The door closes the underside of a toy quadcopter's battery box and carries the cell. It slides in from the rear. Origin: craft's centreline, level with the tops of the lugs it runs on; rear +y, z up, mm.

- Side walls x = ±13.8. Lugs reach in to ±12.7, four a side, 3.6 long, at y = −11, −1.5, 8.5 and 18.5.
- Ledges above the door: undersides at z = 1.25.
- Front wall y = −17.65. Rear wall y = 22.55 to 23.6, open below z = 1.25.
- Box underside z = −0.92; floor z = −15.
- A foam pad pushes the cell down with 4 N. With the door out and the cell held lightly against the pad, the cell reaches down to z = 0.5.
- In a table fall the door carries about 27 N.
- Opened by hand without tools, never by a knock.
- Straight-pull tool; 100,000 a year.

The latch has to bend at every change of cell, so door and latch are one injection moulding in ABS.

The plate is 1.05 mm thick and 27.2 mm wide, with 0.2 mm of play at each side and under the ledges. With all 27 N at the middle of the 25.4 mm between lugs, on the 29 mm ahead of the latch, bending is 27 x 25.4 / 4 = 171 N mm, or 171 x 2.2 / 20.5 = 18 MPa at the tips of the cross ribs, under ABS's yield of about 42 MPa. A rim below runs just inside the lugs, flush with the box's underside.

The cell hangs in the door's way, so the nose is a 20° ramp that lifts it.

Two slots free a tongue 8.4 mm wide, which runs 2 mm past the box as a tab. Its barb is 0.85 mm high and catches 0.65 mm behind the rear wall. The barb's back is square, so a knock can't cam it open. Pulling the tab 1.3 mm away from the box takes about 3 x 2300 x 0.81 x 1.3 / 14³ = 2.6 N. Three ribs under it give a fingernail its hold.

Without cross ribs, a table fall could free the latch: under 27 N the plate would sag by 27 x 25.4³ / (48 x 2300 x 2.8) = 1.4 mm at its middle and take the tongue with it, more than the 0.65 mm that the barb catches. So four ribs cross its underside ahead of the tongue, from rim to rim, 1.1 mm thick at the root and down to z = −2, no lower than the grip. They raise its second moment of area from 2.8 to 20.5 mm⁴ and cut the sag to 27 x 25.4³ / (48 x 2300 x 20.5) = 0.2 mm.

The model, in build123d:

```python
"""Battery door."""

import math
from functools import cache
from build123d import *

WALL = 0.92  # just over the least that ABS fills
DRAFT = 1.5
SLOPE = math.tan(math.radians(DRAFT))
BOX_REAR = 23.6
BAY_W = 27.6
BAY_FRONT = -17.65
BAY_REAR = 22.55
RAIL_W = 1.1
RAMP = 30
DOOR_T = 1.05
DOOR_PLAY = 0.2
NOSE_RAMP, WING_BACK, WING_RAMP_H = 20, 3, 0.3  # the door's nose lifts the cell; its edges start further back, and climb the lugs
GRIP_W, GRIP_H, GRIP_T = 8.4, 2, 1.1
LATCH_L, LATCH_SLOT, LATCH_TAB, BARB_H, BARB_PLAY = 12, 1, 2, 0.85, 0.15  # the tongue that carries the grip
CROSS_RIBS, CROSS_RIB_PITCH = 4, 6.3  # under the plate ahead of the tongue, as thick and deep as the grip: they keep a fall from sagging the barb out of its catch


def both_sides(half):
    """An outline that is symmetric about x = 0, from its +x half."""
    return [*half, *((-x, y) for x, y in reversed(half) if x)]


def block(x0, x1, y0, y1, root, tip, draft=DRAFT):
    """A rectangle at height root, drawn to height tip with draft."""
    with BuildPart() as part:
        with BuildSketch(Plane(((x0 + x1) / 2, (y0 + y1) / 2, root), x_dir=(1, 0, 0), z_dir=(0, 0, tip - root))):
            Rectangle(abs(x1 - x0), abs(y1 - y0))
        extrude(amount=abs(tip - root), taper=draft)
    return part.part


DOOR_W, DOOR_FRONT = BAY_W - 2 * DOOR_PLAY, BAY_FRONT + 0.05
DOOR_RIM = BAY_W / 2 - RAIL_W - 0.3
LATCH_END = BOX_REAR + LATCH_TAB


def wing_ramps():
    """What is taken from under the front end of each edge of the door."""
    start = DOOR_FRONT + WING_BACK
    with BuildPart() as part:
        with BuildSketch(Plane.YZ.offset(DOOR_RIM), Plane.YZ.offset(-DOOR_RIM - 2)):
            Polygon((start - 0.5, 0), (start + WING_RAMP_H / math.tan(math.radians(RAMP)), 0), (start, WING_RAMP_H), (start - 0.45, WING_RAMP_H), align=None)
        extrude(amount=2)
    return part.part


@cache
def make_battery_door():
    """The underside of its plate lies on z = 0, with the rim, the cross ribs and the grip below. The tongue's square barb clicks 0.65 behind the box's rear wall, so that a knock can't cam it open;
    a fingernail lifts the tab by 1.3 with 2 to 3 N, and draws the door off by it."""
    barb = BAY_REAR - BARB_PLAY
    with BuildPart() as part:
        with BuildSketch():
            Polygon(*both_sides([(DOOR_RIM, DOOR_FRONT), (DOOR_RIM, DOOR_FRONT + WING_BACK), (DOOR_W / 2 - 0.4, DOOR_FRONT + WING_BACK), (DOOR_W / 2, DOOR_FRONT + WING_BACK + 1),
                                 (DOOR_W / 2, BOX_REAR), (GRIP_W / 2, BOX_REAR), (GRIP_W / 2, LATCH_END)]), align=None)
            with Locations(*((side * (GRIP_W + LATCH_SLOT) / 2, BOX_REAR) for side in (-1, 1))):
                SlotOverall(2 * LATCH_L, LATCH_SLOT, rotation=90, mode=Mode.SUBTRACT)
        extrude(amount=DOOR_T)
        with BuildSketch():
            with Locations((0, BOX_REAR - 0.3)):
                Rectangle(2 * DOOR_RIM, BOX_REAR - DOOR_FRONT - 0.3, align=(Align.CENTER, Align.MAX))
                Rectangle(2 * (DOOR_RIM - DOOR_T), BOX_REAR - DOOR_FRONT - 0.3 - WING_BACK, align=(Align.CENTER, Align.MAX), mode=Mode.SUBTRACT)
        extrude(amount=-WALL, taper=DRAFT)
        split(bisect_by=Plane((0, DOOR_FRONT, 0), z_dir=(0, math.tan(math.radians(NOSE_RAMP)), -1)))
        add(wing_ramps(), mode=Mode.SUBTRACT)
        for k in range(CROSS_RIBS):
            y = BOX_REAR - LATCH_L - 1.6 - CROSS_RIB_PITCH * k
            add(block(0.15 - DOOR_RIM, DOOR_RIM - 0.15, y - GRIP_T / 2, y + GRIP_T / 2, 0, -GRIP_H))
        for k in range(3):
            y = LATCH_END - 0.7 - 2.1 * k
            add(block(0.15 - GRIP_W / 2, GRIP_W / 2 - 0.15, y - GRIP_T / 2, y + GRIP_T / 2, 0, -GRIP_H + 0.5 * k))
        with BuildSketch(Plane.YZ):
            with Locations((barb, DOOR_T)):
                Polygon((-0.5 - BARB_H / math.tan(math.radians(RAMP)), 0), (0, 0), (-BARB_H * SLOPE, BARB_H), (-0.5, BARB_H), align=None)
        extrude(amount=GRIP_W / 2 - 0.5, both=True)
    return part.part


result = make_battery_door()
```
